Cables pass through the hollow, fast-turning shaft of a robot's forearm joint, and something must keep them off it. Distances are from the forearm's flat seat, positive toward the elbow.

- Shaft: bore 19, from 0.5 to 57, at up to 3,000 rpm. A pulley on it ends at 58.5.
- A motor plate with a 22 hole lies from 62 to 68, and shifts 1 mm sideways.
- The forearm's web is 8 thick behind the seat, with an 18 H7 bore. Round it, a recess 42 across and 2.6 deep is closed by the flat face of a bearing housing, whose lip seal is 35 across.
- Four cables of 3.5 and a wire of 2.5 pass through, and twist 170° each way.
- Fixed to the forearm, and fitted before the reducer.
- 300 a year.

The shaft spins while the cables only twist, so a tube fixed to the forearm goes between them. Acetal is smooth against cable jackets and turns cleanly from rod; at 300 a year a mould would not pay.

Outside it is 17.9 across. That fits the 18 bore in the forearm and stands 0.55 mm clear of the shaft all round. A wall of about 1.5 mm leaves a 15 mm bore. Cables and wire fill (4 × 3.5² + 2.5²) / 15² = 25% of it, so they are free to twist.

The tube runs from 8 mm behind the seat to 64 mm before it, 72 in all. It thus ends 5.5 mm past the pulley, inside the motor plate's hole, and the cables never touch the fast shaft or its pulley. Both mouths are chamfered 0.5.

A collar 41 across and 2.5 thick drops into the recess and is shut in by the housing with 0.1 mm of play, so it needs no screws. It also covers the lip seal.

The model, in build123d:

```python
"""Cable tube 17."""

from collections import namedtuple
from functools import cache
from build123d import *

LEAD_IN = 0.5
CLEARANCE = {3: 3.4, 4: 4.5, 5: 5.5, 8: 8.4, 10: 11}
PITCH = {3: 0.5, 4: 0.7, 5: 0.8, 6: 1, 8: 1.25, 10: 1.5}
Bearing = namedtuple("Bearing", "number bore outer wide grams")
BEARING_6805 = Bearing(6805, 25, 37, 7, 22)
Reducer = namedtuple("Reducer", "size ratio d outer_circle outer_count pilot inner_circle inner_count m step ring hat rim shaft bore out bearing seal preload spring grams wall window pad cap web outer_screw inner_screw")
SIZE_17 = Reducer(17, 80, 80, 74, 12, 60, 54, 16, 3, 9, 17, 42, 60, 25, 19, 20, BEARING_6805, (35, 5), 90, (2, 0.5, 4, 1), 630, 7, 45, 78, 2, 8, 25, 16)
HOUSING_FLANGE = 2
TUBE_WALL = 1.5
TUBE_COLLAR = 2.5
TUBE_END = 27


def turned(profile, plane=Plane.XY):
    """A solid of revolution about a plane's normal, from (radius, height) corners."""
    face = Face(Wire.make_polygon([plane.from_local_coords((r, 0, z)) for r, z in profile]))
    return Solid.revolve(face, 360, Axis(plane.origin, plane.z_dir))


def tap_drill(m, fine=0):
    return m - fine if fine else {8: 6.8}.get(m, round(m - PITCH[m], 1))


def drill(*patterns):
    """Cuts these holes out of the part being built. Threads are plain, at the major diameter."""
    for holes in patterns:
        r, foot = holes.d / 2, -holes.depth
        profile = [(0, holes.above), (r, holes.above), (r, foot), (0, foot)]
        if holes.kind == "tap":
            core, end = tap_drill(holes.d) / 2, foot - 2 * PITCH[holes.d]
            profile[3:] = [(core, foot), (core, end), (0, end - 0.36 * core)]
        elif holes.kind == "sink":  # for an ISO 10642 head
            bore = CLEARANCE[holes.d] / 2
            profile[1:3] = [(1.12 * holes.d, 0), (bore, bore - 1.12 * holes.d), (bore, foot)]
        elif holes.kind == "ream":
            profile[3:] = [(r - 0.1, foot), (r - 0.1, foot - 1), (0, foot - 1 - 0.36 * r)]
        add([turned(profile, holes.plane.shift_origin(holes.plane.from_local_coords(p))) for p in holes.points], mode=Mode.SUBTRACT)


def collar_d(unit):
    """A cable tube's collar, which covers the lip seal."""
    return unit.seal[0] + 6


def tube_d(unit):
    return unit.bore - 1


def span(unit):
    """From the wall's inner face to the output link's seat."""
    return unit.wall + HOUSING_FLANGE + unit.step + unit.ring + unit.cap


def revolved(profile):
    """Adds a turned body, from its (radius, z) section, to the part being built."""
    with BuildSketch(Plane.XZ) as half:
        Polygon(*profile, align=None)
    revolve(half.sketch, axis=Axis.Z)


def tube_profile(unit):
    """The liner that keeps the harness off a reducer's fast shaft. Its collar, on z = 0, is shut in between bearing housing and link."""
    r, collar, end, c = (tube_d(unit) - 0.1) / 2, collar_d(unit) / 2, span(unit) + TUBE_END, LEAD_IN
    inner = tube_d(unit) / 2 - TUBE_WALL
    return [(inner + c, -unit.web), (r - 0.3, -unit.web), (r, 0.3 - unit.web), (r, -TUBE_COLLAR), (collar, -TUBE_COLLAR), (collar, 0), (r, 0),
            (r, end - 0.3), (r - 0.3, end), (inner + c, end), (inner, end - c), (inner, c - unit.web)]


def turned_piece(profile, *holes):
    with BuildPart() as piece:
        revolved(profile)
        drill(*holes)
    return piece.part


@cache
def make_cable_tube_17():
    return turned_piece(tube_profile(SIZE_17))


result = make_cable_tube_17()
```
